- Cools a drone's motor controller board, which sheds about 19 W in moving air.
- Datum: the board's centre, on its top face; x runs aft, along the airflow.
- Transistors, 1 mm high, lie in two rows at y = ±22.45 mm, under soft pads 44 × 5 × 1.5 mm.
- M3 screws at (-17.75, ±15.25) and (12.75, ±15.25). Grommets 6.5 mm across clamp the part from both sides; the lower ones hold its underside at z = 2.2 mm.
- A second board rides 5.4 mm above the face on which the upper grommets stand; its parts hang down 2.9 mm.
- Keep clear: a socket 2.9 mm high, x = -22.5 to -18.3, y = ±5; live solder joints 4.7 mm high from x = 17 aft, |y| = 10.5 to 17; the motor leads' live solder joints, 3.2 mm high, along both sides from |y| = 26.1 outwards.
- 500 a year.

Little height is free, so I mill low fins into 2.5 mm aluminium sheet and anodise it. A 1 mm floor carries 14 fins, 0.8 mm thick and 1.5 mm high, along the airflow. The usual gap is 2 mm, which one 2 mm cutter clears in a single pass. The fins end 1 mm below the upper board's parts.

A 7.6 mm lane without fins on each side lets the upper grommets stand on the floor. The screws locate the plate in 3.2 mm holes. Its underside is 1.2 mm above the transistors, so the 1.5 mm pads are squeezed by 0.3 mm and make good contact.

The plate is 50 mm wide, to cover both pads. It is notched at the front round the socket, and its rear edge is set back to x = 16 mm between the rows, which keeps the plate about 0.9 mm from the live joints.

The model, in CadQuery:

```python
"""Heat sink, with its fins along the flight. x and y are the brief's; z = 0 is the sink's underside, 2.2 mm above the board's top face."""

import cadquery as cq

M3_HOLE = 3.2
STACK_PITCH = 30.5
ESC_L = 46
ESC_OFFSET = 2.5
BATTERY_PAD = (22, 13.8)
BATTERY_LAND = (10, 6.5)
SINK_T, SINK_FLOOR, FIN_T, FIN_PITCH, FINS = 2.5, 1, 0.8, 2.8, (0, 1, 2, 5, 6, 7, 8)  # fins are counted from the edge, with a lane for the grommets
SINK_HALF = 25
SINK_CLEAR = 1  # from the battery's solder joints; the stack screws locate the sink
SINK_EDGE = [(-17, 6.4, 1.2), (-22.5, 6.4, 1), (-22.5, SINK_HALF, 1), (22.5, SINK_HALF, 1), (22.5, 18, 0.5), (BATTERY_PAD[0] - BATTERY_LAND[0] / 2 - SINK_CLEAR, 18, 1.2)]


def both(*spots):
    """Each spot on the left and on the right."""
    return [(x, side * y) for x, y in spots for side in (-1, 1)]


def square(pitch, x=0):
    return both((x - pitch / 2, pitch / 2), (x + pitch / 2, pitch / 2))


def plate(corners, thickness):
    """A polygonal plate with rounded corners: (x, y, radius)."""
    body = cq.Workplane("XY").polyline([(x, y) for x, y, _ in corners]).close().extrude(thickness)
    for x, y, radius in corners:
        body = body.edges(cq.selectors.NearestToPointSelector((x, y, thickness / 2))).fillet(radius)
    return body


def flipped(corners):
    return [(x, -y, *rest) for x, y, *rest in reversed(corners)]


ESC_HOLES = square(STACK_PITCH, -ESC_OFFSET)


def fin_gaps():
    """The gaps between the heat sink's fins: middle and width."""
    fins = sorted(side * (SINK_HALF - FIN_T / 2 - k * FIN_PITCH) for k in FINS for side in (-1, 1))
    return [((a + b) / 2, b - a - FIN_T) for a, b in zip(fins, fins[1:])]


sink = plate(SINK_EDGE + flipped(SINK_EDGE), SINK_T)
for y, width in fin_gaps():
    sink = sink.cut(
        cq.Workplane("XY", origin=(0, y, SINK_FLOOR)).box(ESC_L, width, SINK_T, centered=(True, True, False))
    )
sink = sink.cut(cq.Workplane("XY").pushPoints(ESC_HOLES).circle(M3_HOLE / 2).extrude(SINK_T))

result = sink
```
